The top of a small servo's case closes the gear train and hangs the servo in its frame. Datum: joint with the body, z up, x from mid-length; mm.

- Body rim 38.3×18.3, corners R1.2, 1.4 high, with a 0.5 cord seal round its foot.
- Upper bearing 10×2.5, x=-9.75, from z=11.3, 490 N; above it a 5.8×0.7 ring seals a 6 shaft.
- Bushes, shank 3.23×1.7, from z=11.3: x=1.25 (400 N) and x=10.25 (150 N).
- Gears: 17.6 across at x=-9.75, 15.2 at x=10.25, the highest reaching z=10.9.
- M2 screws from below at (±17.7, ±7.7), ending at z=5.3.
- Frame face z=4.3, pocket 40.5×20.5; rubber bushes, neck 4.5, on 48.2×10.
- Horns sweep above z=15.3.
- IP54, rough handling; 3,000 a year.

The bearing and both bushes must line up with seats in the body, and they press on this part with up to 490 N. I mill it from 6061-T6, with the gear room and all three seats in one clamping, and anodise it.

The gear room is a slot 18.2 mm wide. In a 20 mm case that leaves 0.9 mm of wall and 0.3 mm round the largest gear. The bush seats reach z = 13.1, above the 12 mm shoulder, so a raised platform covers them. It stands 2.3 mm high and falls by 4 degrees toward the rear, where about 0.6 mm still lies over the last seat. A ring round the shaft brings the top to z = 15, under the sweep of the horns, and roofs the seal.

The ears are 2.4 mm thick. Their 4.5 mm holes open to the tip through 2.7 mm slots, so the rubber bushes can be pushed in from the end. The M2 threads start above the rim's recess and hold 3.85 mm of screw.

The model, in CadQuery:

```python
"""Gear cover."""

from math import cos, radians, sin, tan
import cadquery as cq

CASE_L, CASE_W, CASE_R = 40, 20, 1.5
COVER_H = 12
EDGE = 0.5
LEAD_IN = 0.3
OUTPUT_X = -9.75
SCREW_X, SCREW_Y = 17.7, 7.7
SCREW_D = 2
RIM_INSET, RIM_R, RIM_H = 0.85, 1.2, 1.4
RIM_PLAY = 0.02
RIM_END_PLAY = 0.05
SEAL_GAP = 0.4
SEAL_ROOM_H = 0.65
SEAL_LEAD_IN = 0.12
CENTRE_X = OUTPUT_X + 11
REAR_X = CENTRE_X + 9
CEILING_Z = 11.3
BUSH_D = 3.2
BUSH_L = 1.7
BUSH_SEAT = BUSH_L + 0.1
BEARING_D = 10
BEARING_W = 2.5
COVER_SEAT_PLAY = 0.005
END_PLAY = 0.1
COVER_SEAT_D = BEARING_D + COVER_SEAT_PLAY
SHAFT_SEAL_SEAT_D, SHAFT_SEAL_SEAT_H = 7.1, 0.85  # the bearing closes the groove
PLATFORM_INSET, PLATFORM_H, PLATFORM_FRONT_R, PLATFORM_REAR_R = 1.3, 2.3, 1.5, 2.8
SLOPE_X, SLOPE_ANGLE, SLOPE_BLEND_R = 3.5, 4, 30
RING_D, RING_H, SHAFT_HOLE = 12.5, 0.7, 6.3
EAR_Z, EAR_T, EAR_SPAN, EAR_W, EAR_R, EAR_ROOT_R = 4.3, 2.4, 54.6, 18.2, 0.6, 3.5
EAR_HOLE, EAR_HOLE_X, EAR_HOLE_Y, EAR_SLOT = 4.5, 24.1, 5, 2.7  # standard servo mounting, 48.2 x 10
EAR_EDGE, EAR_EDGE_X = 0.3, 22
GEAR_ROOM_R = 9.1
COVER_THREAD_L, COVER_DRILL_D, COVER_DRILL_L = 4.7, 1.6, 6  # M2 x 0.4
SCREWS = [(sx * SCREW_X, sy * SCREW_Y) for sx in (-1, 1) for sy in (-1, 1)]
EAR_HOLES = [(sx * EAR_HOLE_X, sy * EAR_HOLE_Y) for sx in (-1, 1) for sy in (-1, 1)]


def case_outline(inset=0.0, radius=CASE_R):
    return cq.Sketch().rect(CASE_L - 2 * inset, CASE_W - 2 * inset).vertices().fillet(radius).reset()


def rim_outline(grow=0.0):
    return case_outline(RIM_INSET - grow, RIM_R + grow)


def lead_in(d, size=LEAD_IN):
    """The countersink of a bore whose mouth is at z = 0 and which runs up from there."""
    mouth, tip = d / 2 + size, d / 4
    return cq.Workplane(obj=cq.Solid.makeCone(mouth, tip, mouth - tip))


def platform_outline():
    return (
        cq.Sketch()
        .rect(CASE_L - 2 * PLATFORM_INSET, CASE_W - 2 * PLATFORM_INSET)
        .vertices("<X")
        .fillet(PLATFORM_FRONT_R)
        .reset()
        .vertices(">X")
        .fillet(PLATFORM_REAR_R)
        .reset()
    )


def ear_outline():
    """The case with both ears, seen along the shaft."""
    return (
        case_outline()
        .rect(EAR_SPAN, EAR_W)
        .clean()
        .vertices()
        .filter(lambda v: abs(abs(v.Center().y) - EAR_W / 2) < 0.01 and abs(v.Center().x) < CASE_L / 2)
        .fillet(EAR_ROOT_R)
        .reset()
        .push(EAR_HOLES)
        .circle(EAR_HOLE / 2, mode="s")
        .reset()
        .rarray(EAR_SPAN, 2 * EAR_HOLE_Y, 2, 2)
        .rect(EAR_SPAN - 2 * EAR_HOLE_X, EAR_SLOT, mode="s")
        .reset()
        .clean()
        .vertices()
        .filter(lambda v: abs(v.Center().x) > EAR_HOLE_X + 1)
        .fillet(EAR_R)
        .reset()
    )


def platform_top(x):
    return COVER_H + PLATFORM_H - max(x - SLOPE_X, 0) * tan(radians(SLOPE_ANGLE))


def make_platform():
    """The raised top of the gear cover, which falls toward +X."""
    top = COVER_H + PLATFORM_H
    slope = radians(SLOPE_ANGLE)
    blend = SLOPE_BLEND_R * tan(slope / 2)  # from the bend to each end of its arc
    side = (
        cq.Workplane("XZ", origin=(0, CASE_W / 2, 0))
        .moveTo(-CASE_L / 2, 0)
        .lineTo(-CASE_L / 2, top)
        .lineTo(SLOPE_X - blend, top)
        .tangentArcPoint((SLOPE_X + blend * cos(slope), top - blend * sin(slope)), relative=False)
        .lineTo(CASE_L / 2, platform_top(CASE_L / 2))
        .lineTo(CASE_L / 2, 0)
        .close()
        .extrude(CASE_W)
    )
    return (
        cq.Workplane("XY", origin=(0, 0, COVER_H))
        .placeSketch(platform_outline())
        .extrude(PLATFORM_H + RING_H)
        .intersect(side)
        .edges()
        .filter(lambda e: e.BoundingBox().zmin > COVER_H + 0.01)
        .filter(lambda e: abs(e.Center().y) > 1 or abs(e.Center().x) > CASE_L / 4)
        .chamfer(EDGE)
    )


def make_ears():
    ears = cq.Workplane("XY", origin=(0, 0, EAR_Z)).placeSketch(ear_outline()).extrude(EAR_T)
    # the chamfer stops short of the wall
    middle = ears.intersect(cq.Workplane("XY").rect(2 * EAR_EDGE_X, CASE_W + 1).extrude(COVER_H)).cut(
        cq.Workplane("XY").pushPoints(EAR_HOLES).circle(EAR_HOLE / 2 + 2 * EAR_EDGE).extrude(COVER_H)
    )
    return ears.faces(">Z").edges().chamfer(EAR_EDGE).union(middle)


cover = (
    cq.Workplane("XY")
    .placeSketch(case_outline())
    .extrude(COVER_H)
    .faces(">Z")
    .edges()
    .chamfer(EDGE)
    .union(make_ears())
    .union(make_platform())
    .union(cq.Workplane("XY", origin=(OUTPUT_X, 0, COVER_H + PLATFORM_H)).circle(RING_D / 2).extrude(RING_H))
    .faces(">Z")
    .edges()
    .chamfer(EDGE)
)

# Recess for the body's rim and the case seal, and the room for the gears
cover = cover.cut(cq.Workplane("XY").placeSketch(rim_outline(SEAL_GAP)).extrude(SEAL_ROOM_H))
seal_mouth = cover.faces("<Z").val().innerWires()[0]
cover = (
    cover.newObject(seal_mouth.Edges())
    .chamfer(SEAL_LEAD_IN)
    .cut(cq.Workplane("XY").placeSketch(rim_outline(RIM_PLAY)).extrude(RIM_H + RIM_END_PLAY))
    .cut(cq.Workplane("XY").slot2D(-2 * OUTPUT_X + 2 * GEAR_ROOM_R, 2 * GEAR_ROOM_R).extrude(CEILING_Z))
)

# Seats of the upper bearing and the shaft seal
seat = (OUTPUT_X, 0, CEILING_Z)
cover = (
    cover.cut(lead_in(COVER_SEAT_D).translate(seat))
    .cut(cq.Workplane("XY", origin=seat).circle(COVER_SEAT_D / 2).extrude(BEARING_W + END_PLAY))
    .cut(cq.Workplane("XY", origin=seat).circle(SHAFT_SEAL_SEAT_D / 2).extrude(BEARING_W + SHAFT_SEAL_SEAT_H))
    .cut(cq.Workplane("XY", origin=seat).circle(SHAFT_HOLE / 2).extrude(COVER_H))
    .cut(lead_in(SHAFT_SEAL_SEAT_D, SEAL_LEAD_IN).translate((OUTPUT_X, 0, CEILING_Z + BEARING_W + END_PLAY)))
)
for x in (CENTRE_X, REAR_X):
    cover = cover.cut(
        cq.Workplane("XY", origin=(x, 0, CEILING_Z)).circle(BUSH_D / 2).extrude(BUSH_SEAT)
    ).cut(lead_in(BUSH_D).translate((x, 0, CEILING_Z)))
for d, depth in ((SCREW_D, COVER_THREAD_L), (COVER_DRILL_D, COVER_DRILL_L)):
    cover = cover.cut(
        cq.Workplane("XY", origin=(0, 0, RIM_H + RIM_END_PLAY)).pushPoints(SCREWS).circle(d / 2).extrude(depth)
    )

result = cover
```
